Connecting link of a small shaker drive, turning a motor's rotation into a straight stroke.

- Datum: the motor shaft's axis
- Crank pin: circles it at 10.4 mm radius
- Wrist pin: moves on a straight line through the axis, between 25.6 and 46.4 mm from it
- Each pin carries a sealed ball bearing, 5 × 16 × 5 mm, held between a collar 8 mm across and a clip
- The crank's face and the slider's face are 11 mm apart, with this part between them
- The motor shaft, 10 mm across, ends 2 mm proud of the crank's face
- Force: 30 N, reversing up to 160 times a minute; 115 N if the motor stalls at mid-stroke
- Dry, warm air inside a ventilated housing
- 300 wanted each year

The wrist pin's far position, 46.4 mm, less the crank's 10.4 mm gives 36 mm between centres; the near position, 25.6 plus 10.4, gives the same. The link then swings at most 17° to either side, since sin 17° is about 10.4/36.

I cut it by laser from 5 mm S235 plate, as thick as the bearings are wide, and zinc-plate it. A plain slot shape 25 mm wide leaves 4.5 mm of metal round each bearing. At an eye the section is 2 × 4.5 × 5 = 45 mm², so 115 N gives under 3 MPa. Stiffness round the bearing sets this wall, not strength.

A laser edge is too rough for a bearing, so both seats are reamed to 15.985 mm. That is done after plating, since 8 µm of zinc would close a finished seat by 16 µm. The outer rings press in there with retaining compound. In the 11 mm space the link keeps 3 mm on each side, but only 1 mm where it passes over the motor shaft's end.

CAD program (FreeCAD, mm):

```python
"""Link. The origin lies midway between the two pins, on the face toward the crank, not on the motor shaft's axis."""

import FreeCAD as App
import Part
from FreeCAD import Vector

LINK_L = 36
LINK_T = 5
BEARING_D = 16


def bore(shape, points, d, depth):
    """Cuts round holes to that depth on both sides of the XY plane."""
    holes = [Part.makeCylinder(d / 2, 2 * depth, Vector(x, y, -depth)) for x, y in points]
    return shape.cut(holes)


def row(count, pitch):
    return [(i - (count - 1) / 2) * pitch for i in range(count)]


LINK_SEAT = BEARING_D - 0.015  # M7 seat: a 625 bearing is pressed in, with retaining compound

r = (BEARING_D + 9) / 2
x = LINK_L / 2
outline = Part.Wire([
    Part.LineSegment(Vector(-x, -r, 0), Vector(x, -r, 0)).toShape(),
    Part.Arc(Vector(x, -r, 0), Vector(x + r, 0, 0), Vector(x, r, 0)).toShape(),
    Part.LineSegment(Vector(x, r, 0), Vector(-x, r, 0)).toShape(),
    Part.Arc(Vector(-x, r, 0), Vector(-x - r, 0, 0), Vector(-x, -r, 0)).toShape(),
])
link = Part.Face(outline).extrude(Vector(0, 0, LINK_T))
link = bore(link, [(x, 0) for x in row(2, LINK_L)], LINK_SEAT, LINK_T)

result = link
Part.show(result)
```
